The lid of a globe drinks cart is a formed plastic hemisphere with a wall of about 2 mm. Left alone, its rim goes out of round and its cut edge shows. One part per lid, 1,500 a year, must cure both.

From the sphere's centre, with the lid shut:
- the shell's radius is 248 mm inside and 250 outside, and its cut edge lies 7 mm above the centre;
- the inside may be out by about half a millimetre;
- the bowl's top face is 2.9 mm below the centre, and the lid must not touch it;
- keep a 455 mm circle open, so that the glasses pass as the lid swings;
- hands take hold here, and drinks splash;
- every gram is lifted with the lid: 200 g at most.

A thin ring that must stay round wants strength all the way round. Plywood has it, with its crossed plies, where a solid ring would have short grain. It is routed from 12 mm board and painted.

The section is a step. A plug, 493.8 mm across and 8 mm deep, goes up into the shell and holds it round. At its inner corner it has 0.6 mm of play, for glue and for the shell's error. Below it a lip, 500 mm across and 4 thick, covers the cut edge and ends flush with the outside of the sphere. Its face is 2.9 mm above the centre, so 5.8 mm remains to the bowl.

The bore is 474 mm. That clears the glasses and leaves a plug about 10 mm wide; the hoop weighs roughly 140 g. Both edges of the lip's face have a 1.5 mm round for hands.

CAD program (FreeCAD, mm):

```python
"""Lid hoop, drawn upside down: +Z points down in the shut lid, and z = 0 is the lip's shoulder, 6.9 mm above the sphere's centre."""

import math
import FreeCAD as App
import Part
from FreeCAD import Vector

EASE = 1.5  # round on the edges of boards
SPHERE_D = 500
SHEET = 4  # the shells are formed from this, so the pole is no thicker
WALL = SHEET / 2  # the mean of a formed wall, which thins toward the rim
RIM = 7
HOOP_BORE = 474  # a rebated hoop keeps the lid's rim round and covers its cut edge
RACK_T = 12
RACK_LIP = 4
RACK_PLAY = 0.6
INSIDE_R = SPHERE_D / 2 - WALL


def inside(drop, sphere=INSIDE_R):
    """The radius inside the lid's shell, so far above the equator."""
    return math.sqrt(sphere**2 - drop**2)


RACK_PLUG = round(inside(RIM + RACK_T - RACK_LIP) - RACK_PLAY, 1)

plug_h = RACK_T - RACK_LIP
plug = Part.makeCylinder(RACK_PLUG, plug_h, Vector(0, 0, -plug_h))
lip = Part.makeCylinder(SPHERE_D / 2, RACK_LIP)
bore = Part.makeCylinder(HOOP_BORE / 2, RACK_T + 2, Vector(0, 0, -plug_h - 1))

hoop = lip.fuse(plug).cut(bore)
top_edges = [e for e in hoop.Edges if e.BoundBox.ZMin > RACK_LIP - 0.01]
result = hoop.makeFillet(EASE, top_edges)

Part.show(result)
```
